An upright gear reducer with its servo, 14 kg together, stands on a gantry carriage's deck by means of this part, and its pinion must be adjustable against a rack. Datum is the pinion's axis: x along the rack, y away from it toward the rear. The reducer has a 110 mm pilot, 10 mm long, and M8 threads 20 mm deep on a 130 mm circle, at 45°. The deck ends at y = 50. Round the axis it has an opening 124 mm wide, which starts at y = −62 and is open to the rear, and it has M10 threads at x = ±80, y = −58 and 30. A cable tray's lip stands at y = 78. To come out, the drive must first move 8 mm to the rear, then lift. The peak tooth force is 2.85 kN along the rack and 1.1 kN away from it and 1 kN up or down, 71 mm below the reducer's face. Twenty are needed a year.

The way out sets the outline. Moved 8 mm to the rear, the plate must still pass the lip at 78 mm, so it ends at y = 66 and keeps 4 mm. Ahead it runs to y = −79 to take in the front screws. It is 196 mm wide.

Four slots, 11 × 17 mm, let it slide 3 mm either way to set the mesh. Friction then holds it: four M10 screws at 20 kN each, with a coefficient of 0.1, resist 8 kN against a resultant of 3.1 kN.

S235 plate is laser-cut and ground to 15.5 mm. This is deeper than the reducer's pilot, and leaves a 30 mm M8 screw, put in from below within the deck's opening, 14.5 mm of thread. Pilot bore, screw holes and slots are milled in one holding, so the pinion moves squarely to the rack. The plate is blackened.

The part in CadQuery (millimetres):

```python
"""Y reducer plate."""

import math
import cadquery as cq

G15 = 15.5
CLEAR = {3: 3.4, 4: 4.5, 5: 5.5, 6: 6.6, 8: 9, 10: 11, 12: 13.5, 16: 17.5}  # ISO 273 medium
LEAD_IN = 0.5


def grid(xs, ys):
    return [(x, y) for x in xs for y in ys]


def corners(a, b, x=0, y=0):
    return grid((x - a, x + a), (y - b, y + b))


def bolt_circle(across):
    return corners(across / math.sqrt(8), across / math.sqrt(8))


REDUCER_PILOT = 110
REDUCER_SCREWS = bolt_circle(130)
MESH_SLOT = 6
Y_PLATE = (196, 145)
Y_PLATE_AHEAD = 13
Y_PLATE_SCREWS = grid((-80, 80), (-58, 30))


def reducer_seat(body):
    """The pilot bore of a planetary reducer, with its lead-in at the top face, and its four screw holes."""
    return (
        body.faces(">Z").workplane(origin=(0, 0, 0))
        .hole(REDUCER_PILOT)
        .faces(">Z").edges(cq.selectors.RadiusNthSelector(-1))
        .chamfer(LEAD_IN)
        .faces(">Z").workplane(origin=(0, 0, 0))
        .pushPoints(REDUCER_SCREWS)
        .hole(CLEAR[8])
    )


plate = (
    cq.Workplane("XY")
    .center(0, -Y_PLATE_AHEAD / 2)
    .rect(*Y_PLATE)
    .extrude(G15)
    .edges("|Z")
    .fillet(8)
    .faces(">Z").workplane(origin=(0, 0, 0))
    .pushPoints(Y_PLATE_SCREWS)
    .slot2D(CLEAR[10] + MESH_SLOT, CLEAR[10], 90)
    .cutThruAll()
)

result = reducer_seat(plate)
```
